- One of a pair that holds the pivot of a hand lever above its base, one on each side.
- Datum: the pivot's axis and the lever's middle plane.
- Pivot: a 5 mm rivet, set in both straps. The lever's outer face is 4.25 mm from the middle plane, with a 1 mm washer on it.
- Base: a steel block 20 mm wide, its flank 8 mm from the middle plane, from 57.5 to 73.5 mm below the pivot. It stands on a shelf.
- A 10 mm rod slides up and down in the middle plane below the pivot.
- A rivet in the lever, 15 mm from the pivot, swings down between the straps. Its heads are 7.5 mm across and reach 5.45 mm from the middle plane.
- A bush rim, 22 mm across and 3 mm high, stands on the shelf, 23 mm from the rod's axis and at 45 degrees to the pivot's.
- Loads per pair: 120 N upward from the rod, and up to 50 N sideways at the grip, 70 mm above the pivot and, in the lever's plane, 56 mm beside it. The lever swings over by half a turn; when it is level, the grip is 90 mm beside the pivot.
- Rain and dust. 2,000 a year.

The base's flank lies farther out than the lever, so a straight strap would leave a gap at the pivot. A 30 degree joggle just below the pivot brings the strap in from 8 to 5.35 mm, against the washer with 0.1 mm to spare. Below the joggle it stays 3 mm clear of the rod and 2.5 mm clear of the heads of the lever's rivet, which a strap at 5.35 mm would foul.

The sideways pull on the grip decides the section. Each strap takes 25 N over 57.5 mm, bending the 18 × 2 mm root with 1,440 / 12 = 120 MPa. The tilting adds 10 MPa. As the grip lies beside the pivot, the pull also twists the pair, most when the lever is level and the grip 90 mm out: it pushes the two straps, 12.7 mm apart at the pivot, opposite ways with 50 × 90 / 12.7 = 354 N, and bends each root edgewise with 354 × 57.5 / 108 = 188 MPa. That makes at most 318 MPa at the root's corner. So the strap is widest where it leaves the base and narrows to 15 mm above, and S355 leaves a margin of only 1.1 for knocks.

The foot ends 5 mm above the shelf, because its corner lies over the 3 mm bush rim. Two 3 mm holes take plug welds, and a seam runs round the foot.

It is laser-cut and joggled. The pivot hole is drilled after welding, so that both straps line up, and the strap is zinc plated on its base.

CAD program (build123d, mm):

```python
"""Toggle strap."""

import math
from build123d import *

CUT, COMMON = Mode.SUBTRACT, Mode.INTERSECT


def slope(angle):
    return math.tan(math.radians(angle))


SHELF_TOP = 64
TOGGLE_Z = 137.5
LINK_T = 4
LINK_PLAY = 0.5
TOGGLE_SHEET = 2
TOGGLE_GAP = 0.1
LEVER_IN = (LINK_T + LINK_PLAY) / 2
LEVER_OUT, PIVOT_WASHER_T = LEVER_IN + TOGGLE_SHEET, 1
STRAP_IN, STRAP_OUT, STRAP_W = LEVER_OUT + PIVOT_WASHER_T + TOGGLE_GAP, 8, 15
TOGGLE_FOOT, TOGGLE_BASE_H = SHELF_TOP - TOGGLE_Z, 16
STRAP_KNEE, STRAP_FOOT, JOGGLE = -6.5, TOGGLE_FOOT + 5, 30
STRAP_EDGE = [(STRAP_W / 2, 0), (STRAP_W / 2, -30), (9, TOGGLE_FOOT + TOGGLE_BASE_H), (9, STRAP_FOOT)]  # widest where it leaves the base
STRAP_PLAN = [*STRAP_EDGE, *[(-x, y) for x, y in STRAP_EDGE[::-1]]]
STRAP_HOLES = [((0, 0), 5), ((-3.5, STRAP_FOOT + 6), 3), ((3.5, STRAP_FOOT + 6), 3)]  # pivot and plug welds; a seam runs round the foot too


def outline(plane, points, radius=0, inset=0):
    """A sketch of straight sides, with rounded corners."""
    area = sum(a[0] * b[1] - b[0] * a[1] for a, b in zip(points, [*points[1:], points[0]]))
    with BuildSketch(plane) as sketch:
        Polygon(*(points if area > 0 else points[::-1]), align=None)
        if inset:
            offset(amount=-inset, kind=Kind.INTERSECTION)
        if radius:
            fillet(sketch.vertices(), radius)
    return sketch.sketch


def rounds(places, d, z0, z1, mode=Mode.ADD):
    """A round boss at each place, from z0 to z1 along the place's axis."""
    with Locations(*places), Locations((0, 0, (z0 + z1) / 2)):
        Cylinder(d / 2, abs(z1 - z0), mode=mode)


def holes(places, d, z0, z1):
    rounds(places, d, z0, z1, CUT)


def corners(sketch, *points):
    """The corners of a sketch that lie nearest to the points."""
    return [sketch.vertices().sort_by_distance((*point, 0))[0] for point in points]


t, knee, lead = TOGGLE_SHEET, STRAP_KNEE, TOGGLE_SHEET * slope(JOGGLE / 2)
ankle = knee - (STRAP_OUT - STRAP_IN) / slope(JOGGLE)
section = [(STRAP_W, STRAP_IN), (knee, STRAP_IN), (ankle, STRAP_OUT), (STRAP_FOOT, STRAP_OUT),
           (STRAP_FOOT, STRAP_OUT + t), (ankle + lead, STRAP_OUT + t), (knee + lead, STRAP_IN + t), (STRAP_W, STRAP_IN + t)]
with BuildPart() as strap:
    with BuildSketch(Plane.YZ) as joggle:
        add(outline(Plane.XY, section))
        fillet(corners(joggle, section[1], section[5]), 2 * t)
        fillet(corners(joggle, section[2], section[6]), t)
    extrude(amount=STRAP_W, both=True)
    with BuildSketch():
        add(outline(Plane.XY, STRAP_PLAN))
        Circle(STRAP_W / 2)
    extrude(amount=STRAP_OUT + t, mode=COMMON)
    for at, d in STRAP_HOLES:
        holes([at], d, 0, 10)

result = strap.part
```
